At the front of a mower, a 19.9 mm aluminium post rises from the height-adjustable deck through the body's 2 mm steel floor, and it needs a guide that can also lock it. Heights count from the floor's upper face. The post slides 40 mm, and at the deck's lowest setting its top is only 8.4 mm above that face. The body's front wall stands 26 mm ahead of the post's axis. The floor can be drilled as needed; both sides of it are reachable during assembly, but only the underside in daily use. The guide takes knocks on the deck and sees wet grass. Production is five a year.

A long bore guides best, so the bush goes through the floor: an 8 mm flange above and a 21 mm barrel below give 29 mm of guidance. The flange's top stays 0.4 mm under the end of the lowered post, so the post always fills the bore. The bore is 20 mm, 0.1 mm over the post.

The flange is 50 mm across, which leaves 1 mm to the front wall. Three M4 threads on a 40 mm circle take screws from below; on that circle an 8 mm screw head just clears the 30 mm barrel. An M5 thread through the barrel's side, 13 mm below the floor's upper face, holds a set screw that locks the post and stays in reach with the deck fitted.

I turn and bore it from 6061-T6 bar in one chucking. It is powder-coated black, except in the bore and threads, where a coat would spoil the fit.

CAD program (CadQuery, mm):

```python
"""Post bush."""

from math import cos, radians, sin
import cadquery as cq

LEAD_IN = 0.5
POST_D = 20
BUSH_D, BUSH_DROP, BUSH_SET_DROP, BUSH_SET_THREAD = 30, 21, 13, 5
BUSH_FLANGE_D, BUSH_FLANGE_T, BUSH_CIRCLE = 50, 8, 40
BUSH_SCREWS = [(BUSH_CIRCLE / 2 * cos(radians(a)), BUSH_CIRCLE / 2 * sin(radians(a))) for a in (30, 150, 270)]


def turned(*profile):
    """A half section (radius, z), revolved about z."""
    return cq.Workplane("XZ").polyline(profile).close().revolve(360, (0, 0, 0), (0, 1, 0))


def bush_profile():
    r, big, c = BUSH_D / 2, BUSH_FLANGE_D / 2, LEAD_IN
    return [(r - 2 * c, -BUSH_DROP), (r, 2 * c - BUSH_DROP), (r, 0), (big - c, 0), (big, c), (big, BUSH_FLANGE_T - c), (big - c, BUSH_FLANGE_T)]


bore, c = POST_D / 2, LEAD_IN
bush = turned((bore, c - BUSH_DROP), (bore + c, -BUSH_DROP), *bush_profile(), (bore + c, BUSH_FLANGE_T), (bore, BUSH_FLANGE_T - c))
bush = bush.cut(cq.Workplane("XY").pushPoints(BUSH_SCREWS).circle(2).extrude(BUSH_FLANGE_T))
bush = bush.cut(cq.Workplane("YZ").center(0, -BUSH_SET_DROP).circle(BUSH_SET_THREAD / 2).extrude(BUSH_D))

result = bush
```
